- Floor of a small outdoor servo. It closes the case below the circuit board and takes heat from it.
- Datum: joint face with the case above, middle of the 40 x 20 mm footprint.
- The case has a recess 38.4 x 18.4, corner radius 1.7, 1.2 deep, with a rebate at its mouth for a 0.5 mm cord seal.
- At the end x = -20 the lead's rubber grommet sits in a notch of the case, 6 wide, and straddles lip and seal. Its inner flange, 7.6 wide, stands from the joint upward between x = -18.35 and -17.35.
- The board, 34.4 x 16, has its underside 0.4 below the joint. Its corners are notched to radius 3 about the screws. Nothing may touch it but a soft pad, 2 thick, to be squeezed by a fifth. Two screw heads, 3.2 across, hang 1.3 below it at -3.5, ±5.7, and pin tails hang 0.5 below it.
- Four M2 x 30 screws come from below at ±17.5, ±7.5. Heads are 3.8 across and 2 high, and must not stand out; threads begin 23.2 above the joint. A 2 x 0.5 ring seals each shank.
- It passes a tray opening of 41 x 20.5 and may reach 3.5 below the joint.
- Yearly need: 1,500.

The pad sets the depth. Squeezed by a fifth it is 1.6 mm thick, so the floor's inside lies 2 mm below the joint. With 1 mm of metal under it, the cover is 3 mm thick plus its lip.

Aluminium 6061-T6 spreads the board's heat. It is milled, tumbled and anodised, which needs no die at this volume.

The 1.2 mm lip enters the case with 0.03 mm of play a side and backs the cord seal. The tray inside is 36.7 x 16.7 mm and passes the board's long sides by 0.35 mm, with a chamfer at its mouth. Round the screws stand bosses of 2.7 mm radius, 0.3 mm clear of the board's notches.

Each screw head sinks into a recess 2.1 mm deep, which leaves 5.9 mm of thread engaged. Above it a pocket 2.8 mm across squeezes the ring on the shank from 0.5 to 0.4 mm.

The model, in build123d:

```python
"""Bottom cover. Heights count from its underside, so the joint face lies at z = 3."""

from build123d import *

LENGTH = 40
WIDTH = 20
CORNER_R = 1.2
FOOT_R = 2
LOWER_SEAM = 3
EDGE_BREAK = 0.3
LEAD_IN = 0.3
LIP_INSET, LIP_H, LIP_PLAY = 0.8, 1.2, 0.03
SCREW_INSET = 2.5
SCREW_SEAT = 2.1
SCREW_RECESS_D = 4
M2 = 2
M2_CLEAR = 2.2
SCREW_SEAL_WALL, SCREW_SEAL_H = 0.4, 0.6  # a ring seals each case screw on its plain shank
INNER_LENGTH = 36.7
INNER_WIDTH = 16.7
FLOOR_T, TRAY_BOSS_R, TRAY_R = 1, 2.7, 1.6
SCREW_X, SCREW_Y = LENGTH / 2 - SCREW_INSET, WIDTH / 2 - SCREW_INSET
CASE_SCREWS = [(sx * SCREW_X, sy * SCREW_Y) for sx, sy in ((1, 1), (-1, 1), (-1, -1), (1, -1))]
LOWER_LIP = LOWER_SEAM + LIP_H
UP = (Align.CENTER, Align.CENTER, Align.MIN)


def level(z):
    return Plane.XY.offset(z)


def edges_at(shape, z):
    return shape.edges().filter_by_position(Axis.Z, z - 0.001, z + 0.001).filter_by(Plane.XY)


def bores(places, d, z0, z1):
    """Flat-ended holes between two heights."""
    with BuildPart(mode=Mode.PRIVATE) as holes:
        with Locations(*[(x, y, min(z0, z1)) for x, y in places]):
            Cylinder(d / 2, abs(z1 - z0), align=UP)
    return holes.part


def case_outline(inset=0):
    """The footprint, or a lip or rebate inside it, whose corners turn about the screws."""
    with BuildSketch(mode=Mode.PRIVATE) as outline:
        RectangleRounded(LENGTH - 2 * inset, WIDTH - 2 * inset, SCREW_INSET - inset if inset else CORNER_R)
    return outline.sketch


def foot_outline():
    with BuildSketch(mode=Mode.PRIVATE) as outline:
        RectangleRounded(LENGTH, WIDTH, FOOT_R)
    return outline.sketch


def tray_outline():
    with BuildSketch(mode=Mode.PRIVATE) as tray:
        Rectangle(INNER_LENGTH, INNER_WIDTH)
        with Locations(*CASE_SCREWS):
            Circle(TRAY_BOSS_R, mode=Mode.SUBTRACT)
        fillet(tray.vertices(), TRAY_R)
    return tray.sketch


def joint_lip(seam):
    with BuildPart(mode=Mode.PRIVATE) as lip:
        with BuildSketch(level(seam)):
            add(case_outline(LIP_INSET + LIP_PLAY))
        extrude(amount=LIP_H)
        chamfer(edges_at(lip, seam + LIP_H), LEAD_IN)
    return lip.part


with BuildPart() as cover:
    with BuildSketch():
        add(foot_outline())
    extrude(amount=LOWER_SEAM)
    chamfer(edges_at(cover, 0), EDGE_BREAK)
    add(joint_lip(LOWER_SEAM))
    # Tray, which passes over the board with a lead-in and doesn't touch it
    with BuildSketch(level(FLOOR_T)):
        add(tray_outline())
    extrude(amount=LOWER_LIP, mode=Mode.SUBTRACT)
    chamfer(cover.faces().sort_by(Axis.Z)[-1].inner_wires()[0].edges(), LEAD_IN)
    # Sunk seats of the four case screws
    add(bores(CASE_SCREWS, M2_CLEAR, 0, LOWER_LIP), mode=Mode.SUBTRACT)
    add(bores(CASE_SCREWS, SCREW_RECESS_D, 0, SCREW_SEAT), mode=Mode.SUBTRACT)
    add(bores(CASE_SCREWS, M2 + 2 * SCREW_SEAL_WALL, 0, SCREW_SEAT + SCREW_SEAL_H), mode=Mode.SUBTRACT)

result = cover.part
```
